- Closes the bottom of a tool bench with two cupboards and two drawer banks, and ties its base frame together.
- Datum: top of the base frame; x = 0 at mid-length, y = 0 at the front face.
- Frame below: long rails at y = 0 to 60 and 520 to 580 mm; 40 mm cross rails at x = 0, ±540 and ±1,080 mm.
- Uprights, 40 x 60 mm, rise from the rails at those x positions. Their weld beads need about 4 mm all round.
- End panels stand at x = ±1,100 mm, the back panel at y = 580 mm.
- Doors and drawer fronts reach back to y = 20 mm, with a 2.5 mm gap above the rail that must stay open.
- Eight posts for the drawer slides stand on it, partly over the cross rails; a front one can bring 850 N.
- Mass matters: the whole bench may weigh 260 kg.
- 1,500 a year, in damp garages.

One flat sheet of 1 mm DC01 does this, 2,200 x 555 mm, laser cut and welded to the frame. It needs no folds, because rails and cross rails already support it round every bay. The largest unsupported field is 500 x 460 mm. Each extra millimetre of thickness would add over 9 kg.

The front edge stops at y = 25 mm. That leaves 5 mm behind the doors and drawer fronts, and 35 mm of sheet on the front rail to weld. Carried further forward, it would take 1 mm out of the 2.5 mm gap beneath them.

The notches round the uprights are 48 mm wide and clear them by 4 mm, so the sheet drops over the finished weld beads and lies flat. The other three edges end flush with the frame, where the panels close against them.

The model, in OpenSCAD:

```openscad
// Floor. Lies on the bottom frame behind the fronts, notched round the uprights

$fn = 96;

LIGHT = 1;
FACE = 40;
DEEP = 60;
BAY = 500;
DEPTH = 580;
LENGTH = 4 * BAY + 5 * FACE;
POST_X = [for (i = [-2:2]) (BAY + FACE) * i];
FRONT_Y = DEEP / 2;
REAR_Y = DEPTH - DEEP / 2;
FLOOR_Y = 25;
BEAD = 4;

module notches() {
    for (x = POST_X, y = [FRONT_Y, REAR_Y])
        translate([x, y])
            square([FACE + 2 * BEAD, DEEP + 2 * BEAD], center = true);
}

module floor_panel() {
    linear_extrude(LIGHT)
        difference() {
            translate([-LENGTH / 2, FLOOR_Y])
                square([LENGTH, DEPTH - FLOOR_Y]);
            notches();
        }
}

floor_panel();
```
